- Closes the underside of a quadcopter's hollow arm, and holds that corner of the aircraft off the ground.
- Needed: 200,000 a year.
- Datum: the arm's hinge axis at its underside; x outward, y along the arm, z up; mm.
- The arm's walls are 1 thick, but up to 3 near the hinge, tapering to 1 by y 27. Its channel is about 6.5 to 9.5 wide along the beam and ends in a round pod, bore 18.6, at (9.5, 79.2). Nearer the hinge than y 13.6, stay above z 2.5 and clear of a 7.8 hub on the axis.
- Screw bosses, for 1.4 screws, end at z 2.4, at (10.5, 23) and (10.2, 63).
- The motor's web closes the pod above, underside at z 8. Wires leave the pod toward the hinge.
- A light board, 18 x 4.2 x 0.8, stands upright facing a window in the outer wall at (14.7, 43.2); its back is 4.9 inside that face. The window's inner lip, 24.4 long, stands on the cover at z 1; the lip's back is 2.2 inside the same face.
- Ground at z -29.
- Landing: 9 N upward at the foot.

The landing load must not reach two 1.4 mm screws, so the cover passes it straight into the arm. Inside the pod a round skirt rises to z 7.9, 0.1 mm under the motor's web. A landing closes that gap and presses on the web, and the skirt's fit in the pod takes side loads. It is open along the arm for the wires.

The leg grows from the pod's 1.6 mm floor down to the ground. It tapers from 7 x 9.6 mm to 5.2 x 4.6 mm and is hollow with 1 mm walls, so it neither sinks in moulding nor weighs much. ABS suits the thin, deep shape.

The rest is a floor about 1 mm thick, which steps up round the hinge's hub. Cups sink the screw heads 1.4 mm. Two ribs stand behind the window and a third behind the light board, which is glued to the cover; the rib alone would let it tip toward the window. The mould's gate lies on a flat at the pod's end, where its vestige stays clear of the arm's wall.

The model, in CadQuery:

```python
"""Front left cover."""

import math
import cadquery as cq

LENGTH = 145
WIDTH = 75
WALL = 1.0
ARM_WALL = 1.0
PIN_DRAFT = 0.6  # bosses, ribs and bores
CORNER = 0.5
GATE_FLAT = 0.5  # room for a gate's vestige
GAP = 0.1  # on each side, between mouldings that sit in each other
SMALL_CLEAR = 1.6
SMALL_HEAD = 3.1

LIGHT_L = 18
ARM_H = 11.3
ROOT_Z0 = 2.5
POD_D = 20.6
POD_DRAFT = 0.85
SEAT_Z = 9
HUB_D = 7.8
WINDOW_L = 22
WINDOW_H = 4
CUP_Z = 1.4
POD_BLEND = 3  # where the beam flares into the pod
FRONT_HINGE = (28, 55.5, 29)
POD = (WIDTH / 2 - FRONT_HINGE[0], LENGTH - POD_D / 2 - FRONT_HINGE[1])
OUTLINE = [
    (-7.5, -7.5, 7.4), (4.5, -7.5, 7), (14.2, 1.5, 9), (14.2, 13.6, 2), (15.3, 14.9, 2),
    (14.1, 69.2, POD_BLEND), (17.2, 73.4), (2.1, 73.4), (5.7, 68.8, POD_BLEND), (5.7, 47),
    (2.5, 20), (2, 7.5, 1.5), (-7.5, 7.5, 7.4),
]
RAMP = (13.6, 15.2)
WINDOW = (14.7, 43.2, 1.3)
SCREWS = [(10.5, 23), (10.2, 63)]
BRACES = (
    [(1.4, 1), (4.1, 1), (5, 9, 8), (5, 15, 8), (4.3, 29), (1.4, 29)],
    [(5.6, -5.8), (12.2, 2.4, 7), (12.2, 14, 10), (14.5, 30), (20, 30), (20, -9), (5.6, -9)],
)
POD_FLOOR = 1.6
LEG_TOP, LEG_FOOT = (-2.7, 1.4, 7, 9.6), (-2.7, -0.4, 5.2, 4.6)  # centre from the pod's, width, depth
LIGHT_IN = 4.9  # from the arm's outer face to the back of its light board


def corners(outline):
    """Each corner (x, y) or (x, y, radius), counter-clockwise: its place, its radius, and the ways in and out."""
    if sum(a[0] * b[1] - a[1] * b[0] for a, b in zip(outline, [*outline[1:], outline[0]])) < 0:
        outline = outline[::-1]
    points = [cq.Vector(c[0], c[1], 0) for c in outline]
    for k, (point, corner) in enumerate(zip(points, outline)):
        come = (point - points[k - 1]).normalized()
        go = (points[(k + 1) % len(points)] - point).normalized()
        yield point, (*corner, 0)[2], come, go


def inset(outline, by, least=0.2):
    """The outline moved inward; its round corners keep a least radius."""
    moved = []
    for point, radius, come, go in corners(outline):
        point = point + cq.Vector(0, 0, 1).cross(come + go) * (by / (1 + come.dot(go)))
        moved.append((point.x, point.y, radius and max(radius - math.copysign(by, come.cross(go).z), least)))
    return moved


def contour(outline, z=0.0):
    """The outline as lines and arcs at height z."""
    turns = []
    for point, radius, come, go in corners(outline):
        point, half = point + cq.Vector(0, 0, z), come.getAngle(go) / 2
        reach = radius * math.tan(half)
        middle = point + (go - come).normalized() * (radius * (1 / math.cos(half) - 1)) if radius else None
        turns.append((point - come * reach, middle, point + go * reach))
    edges = []
    for (start, middle, end), following in zip(turns, [*turns[1:], turns[0]]):
        if middle is not None:
            edges.append(cq.Edge.makeThreePointArc(start, middle, end))
        edges.append(cq.Edge.makeLine(end, following[0]))
    return cq.Wire.assembleEdges(edges)


def prism(outline, z0, z1, draft=0.0):
    """The outline drawn from z0 to z1, narrowing toward z1; it has its own size at z0."""
    return cq.Workplane(origin=(0, 0, z0)).add(contour(outline, z0)).toPending().extrude(z1 - z0, taper=draft)


def oblong(x, y, across, along, radius=0.0):
    return [(x + i * across / 2, y + j * along / 2, radius) for i, j in ((-1, -1), (1, -1), (1, 1), (-1, 1))]


def post(at, root, tip, d, draft=PIN_DRAFT):
    """An upright boss or core pin, d across at its tip."""
    high = abs(tip - root)
    return cq.Workplane(obj=cq.Solid.makeCone(
        d / 2 + high * math.tan(math.radians(draft)), d / 2, high,
        cq.Vector(at[0], at[1], root), cq.Vector(0, 0, math.copysign(1, tip - root)),
    ))


def window_ribs(points, across, along):
    """Ribs placed from the arm's outer face, under the middle of its light."""
    x, y, turn = WINDOW
    root = ARM_WALL / 2
    spread = 2 * (WINDOW_H - root) * math.tan(math.radians(PIN_DRAFT))
    return (
        cq.Workplane(origin=(x, y, root))
        .transformed(rotate=(0, 0, turn))
        .pushPoints(points)
        .rect(across + spread, along + spread)
        .extrude(WINDOW_H - root, taper=PIN_DRAFT)
    )


def leg(by=0.0):
    x, y = POD
    sections = ((LEG_FOOT, -FRONT_HINGE[2] + by), (LEG_TOP, ARM_WALL / 2 + 1.2 * by))
    return cq.Workplane(obj=cq.Solid.makeLoft(
        [contour(inset(oblong(x + dx, y + dy, across, along, 1.7), by), z) for (dx, dy, across, along), z in sections],
        True,
    ))


web, skirt = SEAT_Z - ARM_WALL - GAP, POD_D - 2 * ARM_WALL - 2 * GAP

# The plate's side profile (y, z), stepped up over the arm's thinner root
near, far = RAMP
lean = ARM_WALL * math.tan(math.atan2(ROOT_Z0, far - near) / 2)
plate = (
    cq.Workplane("YZ")
    .polyline([
        (-near, ROOT_Z0), (near, ROOT_Z0), (far, 0), (150, 0), (150, ARM_WALL),
        (far + lean, ARM_WALL), (near + lean, ROOT_Z0 + ARM_WALL), (near, ROOT_Z0 + ARM_WALL),
        (near, ROOT_Z0 + ARM_WALL + GAP), (-near, ROOT_Z0 + ARM_WALL + GAP),
    ])
    .close()
    .extrude(60, both=True)
)
cover = (
    prism(inset(OUTLINE, ARM_WALL + 1.5 * GAP), -1, ROOT_Z0 + 2)
    .union(cq.Workplane(origin=(*POD, -1)).circle(skirt / 2).extrude(ROOT_Z0 + 3))
    .intersect(plate)
    .cut(cq.Workplane().circle(HUB_D / 2 + GAP).extrude(ARM_H))
)

# Thicker walls at the root, which taper out along the beam
brace_spread = (ARM_H - ROOT_Z0) * math.tan(math.radians(PIN_DRAFT))
for outline in BRACES:
    cover = cover.cut(prism(inset(outline, -1.5 * GAP - brace_spread), ARM_H, -1, PIN_DRAFT))

# Cups for the screw heads, two ribs behind the window, and one behind the light board
for at in SCREWS:
    cover = cover.union(post(at, ARM_WALL / 2, CUP_Z + ARM_WALL, SMALL_HEAD + 1.8))
cover = cover.union(
    window_ribs([(-2 * ARM_WALL - 0.82, s * (WINDOW_L / 2 - 0.2)) for s in (1, -1)], WALL, 3)
).union(window_ribs([(-LIGHT_IN - WALL / 2 - 0.04, 0)], WALL, LIGHT_L / 2))
for at in SCREWS:
    cover = cover.cut(post(at, -1, CUP_Z, SMALL_HEAD))
cover = cover.cut(cq.Workplane().pushPoints(SCREWS).circle(SMALL_CLEAR / 2).extrude(ARM_H))

# The leg, on a thicker floor; a skirt, open along the arm, takes its side loads into the pod's wall and a landing into the motor's web
landing = post(POD, ARM_WALL / 2, web, skirt - 0.25, POD_DRAFT).faces(">Z").edges().chamfer(CORNER - GAP)
cover = (
    cover.union(leg())
    .union(landing)
    .cut(leg(ARM_WALL))
    .cut(post(POD, web, POD_FLOOR, skirt - 0.4 - 2 * WALL))
    .cut(
        cq.Workplane(origin=(*POD, web + 1))
        .rect(8, POD_D + 2)
        .extrude(POD_FLOOR - web - 1, taper=PIN_DRAFT)
    )
)

# A flat at the pod's end keeps the gate's vestige off the arm's wall
cover_end = POD[1] + POD_D / 2 - ARM_WALL - GAP - GATE_FLAT
cover = cover.cut(cq.Workplane(origin=(POD[0], cover_end + 1, -1)).rect(POD_D, 2).extrude(ARM_H + 1))

result = cover
```
